Job: a one-way gate for pigeons. Three hang side by side in each entrance of a trap, 53 mm apart. A bird pushes one inward, it falls back by its own weight, and it can't be pushed out again.

Heights are from the ground. The gate hangs from a wall wire at 158 mm by two clips, each 14 mm wide, which grip it with their centres 5 mm below that wire. Their curls are formed to suit your piece. They need a straight, level length reaching 18.6 mm to either side of your middle. Each gate can float 0.5 mm sideways and must not touch the next.

Straight below the wall wire runs another, with its top at 4.6 mm. The outward stop is a sheet rim 16 mm high, 3.1 mm outside the plane of the wires; overlap it by at least 8 mm. A trapped bird may push outward with 10 N at 80 mm height. No opening over 55 mm. Outdoors; 48,000 a year.

An inverted U closes the gap with two legs and little weight. It is bent from 3 mm S355 wire on a wire former, then galvanised.

The legs are 47 mm apart between centres, so the opening between them is 44 mm and 3 mm is left to the next gate, more than the float of both. The 4.5 mm corner radius leaves 19 mm of straight crown on each side, just enough for the clips.

The tips hang 6.5 mm above the ground: 1.9 mm clear of the lower wire and 9.5 mm below the rim's top. That makes the legs 146.5 mm long from the crown's centre.

The thickness follows from the outward push. A leg held at the pivot and the rim sees 10 x 78 x 73 / 151 = 377 N·mm, which is 142 MPa in 3 mm wire. A 2.2 mm wire would reach 360 MPa and yield. The gate still weighs only 19 g. The tips have a 0.5 mm chamfer, since birds brush past them.

The model, in CadQuery:

```python
"""Bob. An inverted U, about the middle of its crown."""

import cadquery as cq

DOOR_H = 160
PIVOT_Z = DOOR_H - 2
BOB_CLIP_SPAN = 5
BOB_WIRE = 3
BOB_W = 47
BOB_R = 4.5
BOB_TIP_Z, BOB_CHAMFER = 6.5, 0.5
BOB_LEG = PIVOT_Z - BOB_CLIP_SPAN - BOB_TIP_Z

path = (
    cq.Workplane("XZ")
    .moveTo(-BOB_W / 2, -BOB_LEG)
    .lineTo(-BOB_W / 2, -BOB_R)
    .tangentArcPoint((-BOB_W / 2 + BOB_R, 0), relative=False)
    .lineTo(BOB_W / 2 - BOB_R, 0)
    .tangentArcPoint((BOB_W / 2, -BOB_R), relative=False)
    .lineTo(BOB_W / 2, -BOB_LEG)
)

bob = (
    cq.Workplane("XY", origin=(-BOB_W / 2, 0, -BOB_LEG))
    .circle(BOB_WIRE / 2)
    .sweep(path)
    .faces("<Z")
    .edges()
    .chamfer(BOB_CHAMFER)
)

result = bob
```
